Two identical cross shafts raise a robot's load deck through a crank at each end. From the shaft's middle, both ways, a sprocket or gear hub (25 mm bore, 8 × 7 key) sits from 118 to 146 mm (the front shaft has one at one end only), a 6004 bearing (20 × 42 × 12) from 150 to 162, a spacer sleeve (26 mm outside) from 162 to 179, and a crank (20 mm bore, 6 × 6 key) from 179 to 194. All cranks must stay in phase. The worst crank pin load is 730 N, acting 201 mm from the middle. The lift needs 28 N m and the drive can give 58 N m, entering at one end. Slow half-turns, indoors; 300 shafts a year.

The crank's overhang governs the ends: 730 N × 45 mm / 785 mm³ = 42 MPa at the 20 mm bearing seat, comfortable in C45. Twist governs the middle, since it would tilt the deck. I leave a 28 mm bright bar untouched between the hubs. At 28 N m it twists 0.08° over 236 mm, which is 0.03 mm at a 25 mm crank. Each end steps down to 25 mm for the hub and 20 mm for bearing and crank, so everything slides on from outside. The hub's seat is also the bearing's shoulder, which wants 23.2 mm or more. Both ends are alike, so the shaft goes in either way round. All four keyways lie in one line, which sets the cranks' phase. The bearing journals are ground, and the bare steel is blackened.

CAD program (CadQuery, mm):

```python
"""Lift shaft. z runs along it from its middle, and the keyways lie on +x; in the robot it lies level."""

import cadquery as cq

SIDES = (1, -1)
LIFT_BEARING = (20, 42, 12, 27)
SLIP = 0.04
BEARING_FIT = 0.01
LEAD_IN = 0.5
KEYS = {8: (2, 2, 1.2, 1), 12: (4, 4, 2.5, 1.8), 14: (5, 5, 3, 2.3), 16: (5, 5, 3, 2.3), 20: (6, 6, 3.5, 2.8), 25: (8, 7, 4, 3.3), 30: (8, 7, 4, 3.3)}  # DIN 6885 by shaft: width, height, depth in shaft and hub
LIFT_BAR, LIFT_SEAT_D, LIFT_SEAT_X, LIFT_BEARING_X, CRANK_X = 28, 25, 118, 150, 179  # the hubs' seat is also the shoulder of a 6004, which wants 23.2 or more
CRANK_T = 15
CRANK_FACE = CRANK_X + CRANK_T
LIFT_HUB_KEY = (LIFT_SEAT_X + 15, 22)
CRANK_KEY = (CRANK_X + 7, 12)


def turned(points):
    """The half section through (diameter, z) points, revolved about z."""
    return (
        cq.Workplane("XZ")
        .polyline([(d / 2, z) for d, z in points])
        .close()
        .revolve(360, (0, 0, 0), (0, 1, 0))
    )


def key_seat(d, middle, length):
    """The cutter for a shaft's keyway on +x, from its floor outwards."""
    width, height, depth = KEYS[d][:3]
    return (
        cq.Workplane("YZ", origin=(d / 2 - depth, 0, middle))
        .slot2D(length, width, 90)
        .extrude(height)
    )


def shaft_section(start, steps):
    """A shaft through (diameter, end) steps from start, chamfered at both ends and where a step leads on to a seat; a slight step is a short taper."""
    points, z = [(0, start)], start
    for k, (d, end) in enumerate(steps):
        before, after = steps[k - 1][0] if k else 0, steps[k + 1][0] if k + 1 < len(steps) else 0
        points += [(d - 2 * LEAD_IN, z), (d, z + LEAD_IN)] if d - before > 1.5 else [(d, z + (0 < before - d < 0.5))]
        points += [(d, end - LEAD_IN), (d - 2 * LEAD_IN, end)] if d - after > 1.5 else [(d, end - (0 < after - d < 0.5))]
        z = end
    return points + [(0, z)]


LIFT_BEARING_END = LIFT_BEARING_X + LIFT_BEARING[2]
LIFT_SHAFT_SECTION = shaft_section(-CRANK_FACE, [
    (LIFT_BEARING[0] - SLIP, -LIFT_BEARING_END), (LIFT_BEARING[0] + BEARING_FIT, -LIFT_BEARING_X), (LIFT_SEAT_D - SLIP, -LIFT_SEAT_X), (LIFT_BAR, LIFT_SEAT_X),
    (LIFT_SEAT_D - SLIP, LIFT_BEARING_X), (LIFT_BEARING[0] + BEARING_FIT, LIFT_BEARING_END), (LIFT_BEARING[0] - SLIP, CRANK_FACE)])

shaft = turned(LIFT_SHAFT_SECTION)
for s in SIDES:
    shaft = shaft.cut(key_seat(LIFT_SEAT_D, s * LIFT_HUB_KEY[0], LIFT_HUB_KEY[1]))
    shaft = shaft.cut(key_seat(LIFT_BEARING[0], s * CRANK_KEY[0], CRANK_KEY[1]))

result = shaft
```
